The front of each fork on a pallet truck must find its way into an opening 250 mm wide and then help to carry the pallet. This part continues the fork's blade, a channel 180 mm wide with a 6 mm top, and may reach up to 230 mm beyond the blade's end. The pallet slides over it and rests on it with about 6.3 N per mm of length.

Underneath hangs a photoelectric eye, 42 mm wide and 24 mm long, centred 90 mm ahead of the blade's end. It has two M4 threads, 30 mm apart across the fork. Two stiffening plates join the underside along both edges. Expect knocks against pallets. Two forks per truck make 400 a year.

Since the pallet slides over it, the top must run on level with the blade. A flat plate of the same 6 mm S355 does that, laser-cut and welded to the blade's end.

It narrows from 180 to 120 mm over 204 mm. At its front it has 65 mm to spare on each side of the opening, so a truck that arrives slightly off line still enters. The front corners are rounded to 8 mm so that they slide off a pallet block.

The load on the tip is 6.3 × 204 = 1.3 kN, at 102 mm from the joint. The plate alone would bear it at about 121 MPa, before the stiffening plates help.

The eye's screws come from above in countersunk holes, so their heads lie flush and cannot catch the pallet.

CAD program (CadQuery, mm):

```python
"""Fork tip."""

import cadquery as cq

FORK_W = 180
FORK_T = 6
TIP_L = 204
TIP_W = 120
EYE_Y = 90
EYE_PITCH = 30
CLEAR = {3: 3.4, 4: 4.5, 5: 5.5, 6: 6.6, 8: 9, 10: 11, 12: 13.5}
SIDES = (-1, 1)


def countersunk(body, d, points):
    """For ISO 10642 heads."""
    head = round(2.24 * d, 1)
    return (
        body.faces(">Z")
        .workplane(origin=(0, 0, 0))
        .pushPoints(points)
        .cskHole(CLEAR[d], head, 90)
    )


def make_fork_tip():
    tip = (
        cq.Workplane("XY")
        .polyline([(FORK_W / 2, 0), (TIP_W / 2, TIP_L), (-TIP_W / 2, TIP_L), (-FORK_W / 2, 0)])
        .close()
        .extrude(FORK_T)
        .edges("|Z and >Y")
        .fillet(8)
    )
    return countersunk(tip, 4, [(s * EYE_PITCH / 2, EYE_Y) for s in SIDES])


result = make_fork_tip()
```
